We need a piston rod that drives two links in an air gripper, 500 a year. Take x back from the line of its two link pins.

The pins are 3 mm, 7.8 long, at y ±5.6, and each carries a link plate 2.66 thick with 5 mm round ends. This end slides in a slot 8 mm high, between lever bosses 18 mm apart, and the slot should keep the rod from turning.

A 6 mm bronze bush with an O-ring seal guides it. The bush spans x 6.3 to 16.3 with the gripper closed and 16.8 to 26.8 open. At x 27.8 a washer 1.5 thick with a 4.5 bore rests against the rod, then a piston with a 4.5 socket 6.1 deep, sealed by a 4.5 × 1 O-ring. An M3 screw from behind reaches forward to x 30.3.

Loads are 121 N pull, 141 N push and 337 N sideways at the pins. Grease and oil mist.

A joint between head and rod would sit where the bending is, so both are one piece of stainless 420. It is turned from heat-treated bar and the head is then milled.

The head is 7.8 mm high and 16.4 wide, so the 8 mm slot stops it turning. A 3 mm fork at each end takes a link, and 2.98 mm holes grip the pins in both prongs.

The seal track is induction hardened and ground to 5.96 mm. Behind the head, a 5.7 mm undercut lets the grinding wheel run out before the bush's nearest point when the gripper is new. The 337 N comes when one link takes the whole pull, which then acts 5.6 mm off the axis and adds to the bending. With the reaction 3.5 mm inside the bush, the track is bent with (337 × 9.8 + 121 × 5.6) / 20.8 = 191 MPa.

At x 27.8 a shoulder seats the washer. A slim lead-in there, 0.25 mm across and 0.7 long, spares the seal at assembly. The 4.47 mm spigot is 7 mm long, ends 0.6 mm short of the socket's floor, and gives the screw 4.5 mm of thread.

CAD program (build123d, mm):

```python
"""Rod. Rod and forked head in one piece, along x from the line of the link pins."""

from math import radians, tan
from build123d import *

M3 = (3, 0.5, 2.5)
DRILL_POINT = 140
TAP_LEAD, TAP_RUN_OUT = 2, 1.5  # pitches that a tap goes beyond the full thread of a blind hole, and the drill beyond the tap
MOUTH = 0.2
EDGE = 0.3  # edge breaks and lead-ins
PIN_D = 3
ROD_D, ROD_PLAY = 6, 0.04
TRACK_D = ROD_D - ROD_PLAY
FORK_H = 3
HEAD_PIN_Y, HEAD_R, HEAD_T, HEAD_WEB = 5.6, 2.6, 7.8, 5.8  # the rod's forked head, which the slot keeps from turning
PIN_PRESS = 0.02
PIN_SEAT_D = PIN_D - PIN_PRESS  # each link pin is pressed into both prongs of its fork, and ends short of the slot's walls
ROD_L = 25.2  # from the head to the shoulder
UNDERCUT_D, UNDERCUT_L, UNDERCUT_RAMP, HEAD_FILLET = 5.7, 2.7, 0.4, 0.8  # run-out for the grinding wheel behind the head
SPIGOT_D, SPIGOT_L, SPIGOT_PLAY, SPIGOT_THREAD = 4.5, 7, 0.03, 5
ROD_LEAD = (0.25, 0.7)  # lead-in for the rod seal: across, along


def drill_tip(d, point=DRILL_POINT):
    return d / 2 / tan(radians(point / 2))


def tapped_depth(thread, depth):
    return depth + TAP_LEAD * thread[1]


def drilled_depth(thread, depth):
    return tapped_depth(thread, depth) + TAP_RUN_OUT * thread[1]


def turned(points, axis=Axis.Z):
    """A solid of revolution from (radius, length) corners."""
    with BuildPart(mode=Mode.PRIVATE) as solid:
        with BuildSketch(Plane.XZ if axis == Axis.Z else Plane.XY) as half:
            Polygon(*[(r, z) if axis == Axis.Z else (z, r) for r, z in points], align=None)
        revolve(half.sketch, axis)
    return solid.part


def tapped_hole(thread, depth, flat=False):
    """The room of a countersunk blind hole below z = 0: this depth of full thread, the tap's lead, and the drilled run-out."""
    r, core, lead, end = thread[0] / 2, thread[2] / 2, tapped_depth(thread, depth), drilled_depth(thread, depth)
    tip = 0 if flat else drill_tip(thread[2])
    return turned([(0, 0), (r + MOUTH, 0), (r, -MOUTH), (r, -lead), (core, -lead), (core, -end), (0, -end - tip)])


def through_hole(d, length, mouth=EDGE):
    """The room of a hole that is countersunk at both ends, centred on z = 0."""
    r, h = d / 2, length / 2
    return turned([(0, h), (r + mouth, h), (r, h - mouth), (r, mouth - h), (r + mouth, -h), (0, -h)])


def facing(origin, normal):
    return Plane(origin=origin, z_dir=normal).location


r, neck, spigot = TRACK_D / 2, UNDERCUT_D / 2, (SPIGOT_D - SPIGOT_PLAY) / 2
track, shoulder, end = HEAD_R + UNDERCUT_L, HEAD_R + ROD_L, HEAD_R + ROD_L + SPIGOT_L
seat, thread = through_hole(PIN_SEAT_D, HEAD_T), tapped_hole(M3, SPIGOT_THREAD)
with BuildPart() as rod:
    # Undercut, seal track with its lead-in, and spigot
    with BuildSketch():
        with BuildLine():
            Polyline((HEAD_R + HEAD_FILLET, neck), (track - UNDERCUT_RAMP, neck), (track, r), (shoulder - ROD_LEAD[1], r), (shoulder, r - ROD_LEAD[0]), (shoulder, spigot),
                     (end - EDGE, spigot), (end, spigot - EDGE), (end, 0), (HEAD_R, 0), (HEAD_R, neck + HEAD_FILLET))
            RadiusArc((HEAD_R, neck + HEAD_FILLET), (HEAD_R + HEAD_FILLET, neck), -HEAD_FILLET)
        make_face()
    revolve(axis=Axis.X)
    # Head, with a fork for each link
    with BuildSketch():
        SlotCenterToCenter(2 * HEAD_PIN_Y, 2 * HEAD_R, rotation=90)
    extrude(amount=HEAD_T / 2, both=True)
    with Locations((0, HEAD_WEB / 2 + HEAD_PIN_Y), (0, -HEAD_WEB / 2 - HEAD_PIN_Y)):
        Box(2 * (HEAD_R + HEAD_FILLET), 2 * HEAD_PIN_Y, FORK_H, mode=Mode.SUBTRACT)
    with Locations((0, HEAD_PIN_Y), (0, -HEAD_PIN_Y)):
        add(seat, mode=Mode.SUBTRACT)
    with Locations(facing((end, 0, 0), (1, 0, 0))):
        add(thread, mode=Mode.SUBTRACT)

result = rod.part
```
